Seal the lid of a hardener tank against 3 bar of air. The lid comes off for cleaning, and the seal should survive that many times.

Flange and lid are both flat steel rings or discs, 280 mm across. The flange's opening is 160.4 mm. Eight M12 screws pass through 13.5 mm holes on a 240 mm circle, evenly spaced. Neither face has a groove. Hardener vapour reaches the seal from inside, and wiping solvent now and then. 40 a year.

Without a groove, a loose ring could be pushed out by the pressure. I therefore make a full-face gasket, 280 mm across, with eight 13.5 mm holes on the 240 mm circle. Once through it, the screws hold it in place.

It is cut by water jet from 2 mm FKM sheet, which needs no punch. A laser would do so too, but it frees hydrogen fluoride from FKM, so it is not used. The screws are drawn down evenly, crosswise, to 24 N m, or about 10 kN each. On the gasket's 39 800 mm² that is 2 MPa, over six times the air's pressure. The gap is no measure for tightening: rubber keeps its volume, and to thin this 59 mm wide band by 15 percent, some 5 mm would have to come out at each edge, against the grip of both faces. It thins by less than a hundredth of a millimetre, which it recovers from when the lid is lifted. Pressure tries to lift the lid with 0.3 x π/4 x 162² = 6.2 kN, or under 0.8 kN a screw against the 10 kN that it is drawn to, so the squeeze stays.

The opening is 162 mm, set back 0.8 mm from the flange's edge to keep rubber out of the tank. FKM stands many resins and solvents, but amine hardeners and ketones such as acetone attack it. Each hardener has to be tried on a sample first.

The part in FreeCAD (millimetres):

```python
"""Small gasket."""

import math

import FreeCAD as App
import Part
from FreeCAD import Vector

Z = Vector(0, 0, 1)
PLATE_1_2 = 12.7
CLEARANCE = {12: 13.5}


def polar(radius, degrees):
    return radius * math.cos(math.radians(degrees)), radius * math.sin(math.radians(degrees))


def ring_of(radius, count, z, start=0):
    return [Vector(*polar(radius, start + 360 * k / count), z) for k in range(count)]


class Tank:
    def __init__(self, d, flange, circle, bolts):
        self.d = d
        self.flange = flange
        self.circle = circle
        self.bolts = bolts


SMALL = Tank(160, 280, 240, 8)
TANK_PLATE = PLATE_1_2
GASKET_T = 2


def flange_disc(tank, inside, z0, z1):
    disc = Part.makeCylinder(tank.flange / 2, z1 - z0, Vector(0, 0, z0), Z)
    holes = [
        Part.makeCylinder(CLEARANCE[12] / 2, z1 - z0, at, Z)
        for at in ring_of(tank.circle / 2, tank.bolts, z0, 180 / tank.bolts)
    ]
    if inside:
        holes.append(Part.makeCylinder(inside / 2, z1 - z0, Vector(0, 0, z0), Z))
    return disc.cut(holes)


def tank_gasket(tank):
    return flange_disc(tank, tank.d + 2, TANK_PLATE, TANK_PLATE + GASKET_T)


def make_small_gasket():
    return tank_gasket(SMALL)


result = make_small_gasket()
Part.show(result)
```
